A round robot body needs a removable cover over its largest opening, 300 a year. It carries no load but its own weight and a hand pushing on it, indoors in clean air. Angles run about the body's axis, heights from the floor.

- It lies on two upright posts whose outer faces have a radius of 137.4 mm. Their M3 threads stand at 54.5 and 174.5 degrees, at heights of 72.8, 337.8 and 602.8 mm.
- The frame's edge is at 47.6 degrees.
- From 172 degrees on, a second cover of the same thickness lies over it and shares the screws at 174.5.
- The base's rim ends at 7 mm, the top plate begins at 653.65 mm.
- Neither cover may stand out past the top plate's 140 mm radius; screw heads may.
- It comes off without touching anything inside.

Two layers have to fit between 137.4 and 140 mm of radius, so each may be 1.3 mm at most. I take 1.21 mm sheet in 5052-H32, which rolls without cracking: 137.4 + 2 × 1.21 = 139.8 mm.

The blank is laser-cut with its six 3.4 mm holes, its edges are brushed while it is still flat, and then it is rolled to the posts' radius and anodised. No press tool is needed.

It is 645.65 mm high, which leaves 0.5 mm at the base's rim and at the top plate, so it scrapes at neither. It runs from 48 to 178 degrees. From 47.6 it would butt against the frame with no gap, and its holes let it shift by only 0.2 mm, so a frame or a blank slightly over size would keep it from going on. Its edge therefore lies about 1 mm further round, which leaves over 0.5 mm there too. The last 6 degrees, about 14 mm, lie under the second cover and close the seam, and the screws there hold both. A flat sheet would rattle at this thickness, but the curve stiffens it, so it has no ribs or folded edges.

The model, in build123d:

```python
"""Rear shell. Its lower edge is z = 0, which is 7.5 mm above the floor."""

from dataclasses import dataclass
from math import cos, radians, sin, tan
from build123d import *

BODY_H = 660
BASE_H = 22
RIM_H = 7
TOP_T = 6.35
FRAME_H = BODY_H - TOP_T - BASE_H
SHELL_T, SHELL_R, SHELL_GAP = 1.21, 137.4, 0.5
SHELL_Z = RIM_H + SHELL_GAP
SHELL_H = BODY_H - TOP_T - SHELL_GAP - SHELL_Z
FRONT_ARC, SIDE_ARC, REAR_ARC = (-124, -47.6), (-188, -118), (48, 178)  # the rear shell starts clear of the frame's edge at 47.6
WINDOW_ARC, WINDOW_TOP = (-114.5, -65.5), 127
POSTS = [(-60, 1), (-115, -1), (-180, -1), (60, -1)]  # angle, and the side to which the flange points
POST_SCREW_ANGLE = 5.5
POST_PITCH = 265
THREAD = {2.5: (0.45, 2.05, 2.9), 2.845: (0.635, 2.3, 3.2), 3: (0.5, 2.5, 3.4), 3.505: (0.794, 2.7, 3.8), 4: (0.7, 3.3, 4.5), 5: (0.8, 4.2, 5.5),
          6: (1, 5, 6.6), 8: (1.25, 6.8, 9), 12: (1.5, 10.5, 12.5), 16: (1.5, 14.5, 17)}
COUNTERBORE = {3: 6.5, 4: 8, 5: 9.5, 6: 11, 8: 14}
DRILL_POINT = 118
UP = (0, 0, 1)


def polar(r, angle, x=0, y=0):
    return x + r * cos(radians(angle)), y + r * sin(radians(angle))


def radial(r, angles, heights):
    return [((*polar(r, a), z), (*polar(-1, a), 0)) for a in angles for z in heights]


@dataclass(frozen=True)
class Holes:
    """Like holes: where each enters and which way, the drill and its depth, and what follows it."""
    name: str
    at: list
    d: float
    depth: float
    through: bool = True
    tap: float = 0
    thread: float = 0
    ream: bool = False
    sink: float = 0
    bore: tuple = (0, 0)
    seat: bool = False


def clearance(name, size, at, depth, sink=False, head=0):
    return Holes(name, at, THREAD[size][2], depth, sink=2.24 * size * sink, bore=(COUNTERBORE[size], head) if head else (0, 0))


def mouths(holes):
    return [Plane(at, z_dir=-Vector(way)).location for at, way in holes.at]


def drill(*sets):
    """Cuts each set of holes into the part that is being built."""
    for h in sets:
        d, depth = (h.tap if h.tap and h.through else h.d), h.depth + 0.4 * h.through
        point = 0 if h.through or h.seat else h.d / 2 / tan(radians(DRILL_POINT / 2))
        mouth = [(d, 0.4)]
        if h.tap and not h.through:
            mouth = [(h.tap, 0.4), (h.tap, -h.thread), (d, -h.thread)]
        if h.sink:
            mouth = [(h.sink, 0.4), (h.sink, 0), (d, (d - h.sink) / 2)]
        if h.bore[0]:
            mouth = [(h.bore[0], 0.4), (h.bore[0], -h.bore[1]), (d, -h.bore[1])]
        outline = Wire.make_polygon([(r / 2, 0, z) for r, z in [(0, 0.4), *mouth, (d, -depth), (0, -depth - point)]])
        with Locations(*mouths(h)):
            add(Solid.revolve(Face(outline), 360, Axis.Z), mode=Mode.SUBTRACT)


def sector(r0, r1, arc):
    with BuildSketch() as strip:
        with BuildLine():
            for r in (r0, r1):
                ThreePointArc(polar(r, arc[0]), polar(r, sum(arc) / 2), polar(r, arc[1]))
            for a in arc:
                Line(polar(r0, a), polar(r1, a))
        make_face()
    return strip.sketch


def cut(sketch, z0, z1):
    extrude(Pos(0, 0, z0) * sketch, z1 - z0, dir=UP, mode=Mode.SUBTRACT)


def raised(sketch, z0, z1):
    extrude(Pos(0, 0, z0) * sketch, z1 - z0, dir=UP)


SEAM_ZS = [BASE_H + FRAME_H / 2 + k * POST_PITCH for k in (-1, 0, 1)]
SEAM_ANGLES = [a + s * POST_SCREW_ANGLE for a, s in POSTS]
SHELLS = {"front": (SHELL_R, FRONT_ARC, [SEAM_ANGLES[0], SEAM_ANGLES[1]]),
          "side": (SHELL_R + SHELL_T, SIDE_ARC, [SEAM_ANGLES[1], SEAM_ANGLES[2]]),
          "rear": (SHELL_R, REAR_ARC, [SEAM_ANGLES[3], SEAM_ANGLES[2] + 360])}


def shell_holes(which):
    r, _, angles = SHELLS[which]
    return clearance("seam screws", 3, radial(r + SHELL_T, angles, [z - SHELL_Z for z in SEAM_ZS]), SHELL_T)


which = "rear"

r, arc, _ = SHELLS[which]
with BuildPart() as part:
    raised(sector(r, r + SHELL_T, arc), 0, SHELL_H)
    drill(shell_holes(which))
    if which == "front":
        cut(sector(r - 1, r + 3, WINDOW_ARC), BASE_H - SHELL_Z, WINDOW_TOP - SHELL_Z)

result = part.part
```
